- Job: connect a small motor's shaft to a propeller that the owner can take off.
- Heights count from the top face of the motor can.
- Motor: plain steel shaft 1.0 mm, ending at 5.6; a bearing boss 2.6 mm across stands 0.6 high and must stay clear.
- Propeller: bore 2.96 mm with flats 2.46 apart, from height 6.2 to its floor at 9.1. A 1.2 x 4 screw passes the floor from a head seat at 10.7.
- The motor goes in from below with this part already on it, through a 3.3 mm hole.
- Up to 2 mN m and 0.37 N of pull, at 19,500 rpm, beside a warm motor.
- It goes on the shaft once and stays there; the propeller screw is undone many times.
- 800,000 a year, for either direction of rotation.

With a plain shaft, grip has to come from a press fit. Acetal gives enough to accept a moulded bore's spread: 0.95 ± 0.03 mm leaves 0.02 to 0.08 mm of interference on the 1.0 mm shaft. At 800,000 a year it is injection moulded, with a pin from each end for the two bores.

- **Body.** 2.9 mm across, to pass the 3.3 mm hole, and 8 long. It starts 0.5 mm above the motor's boss.
- **Shaft bore.** Blind and 4.5 deep, so its floor sets the height. At the largest bore it should still carry 3.3 mN m, an estimate to be tested.
- **Flats.** 2.4 mm apart above a shoulder. They drive the propeller at 2 / 1.63 = 1.2 N a flat, so the screw sees no torque and one thread suits both directions.
- **Screw pilot.** 0.96 mm, with 2.4 mm of thread engaged. A 0.55 mm web parts it from the shaft bore.

CAD program (FreeCAD, mm):

```python
"""Spindle. Heights here count from 4.7 mm below the top face of the motor can, which lies at MOTOR_Z."""

import math
import FreeCAD as App
import Part
from FreeCAD import Vector

LEAD_IN = 0.3
PILOT_D = 1.1
TIP_ROOM = 0.55
MOTOR_Z = 4.7
SHAFT_OUT = 5.6
SPINDLE_D, SPINDLE_FLATS, SPINDLE_Z, SHOULDER_Z, SPINDLE_TOP, BORE_D = 2.9, 2.4, 5.8, 10.7, 13.8, 0.95  # stays on the shaft, and takes the propeller's screw
HUB_TOP = 15.4
HUB_SCREW_D = 1.2
HUB_SCREW = 4


def turned(points):
    """A solid of revolution about Z from (radius, height) points."""
    outline = [Vector(0, radius, z) for radius, z in points]
    face = Part.Face(Part.makePolygon(outline + outline[:1]))
    return face.revolve(Vector(0, 0, 0), Vector(0, 0, 1), 360)


def pilot(mouth, floor, d=PILOT_D, lead=0.15, taper=LEAD_IN):
    """A cored hole with a lead-in at its mouth."""
    return turned([(0, mouth), (d / 2 + lead, mouth), (d / 2, mouth + math.copysign(taper, floor - mouth)), (d / 2, floor), (0, floor)])


r = SPINDLE_D / 2
spindle = turned([
    (0, SPINDLE_Z),
    (r - 0.06, SPINDLE_Z),
    (r, SHOULDER_Z),
    (r, SPINDLE_TOP - LEAD_IN),
    (r - LEAD_IN, SPINDLE_TOP),
    (0, SPINDLE_TOP),
])
for y in (SPINDLE_FLATS / 2, -SPINDLE_FLATS / 2 - SPINDLE_D):
    spindle = spindle.cut(Part.makeBox(2 * SPINDLE_D, SPINDLE_D, SPINDLE_TOP, Vector(-SPINDLE_D, y, SHOULDER_Z)))
spindle = spindle.cut(pilot(SPINDLE_Z, MOTOR_Z + SHAFT_OUT, BORE_D))  # a motor pinion's fit on the 1 mm shaft, pressed on once, down to the bore's floor
spindle = spindle.cut(pilot(SPINDLE_TOP, HUB_TOP - HUB_SCREW - TIP_ROOM, 0.8 * HUB_SCREW_D))

result = spindle
Part.show(result)
```
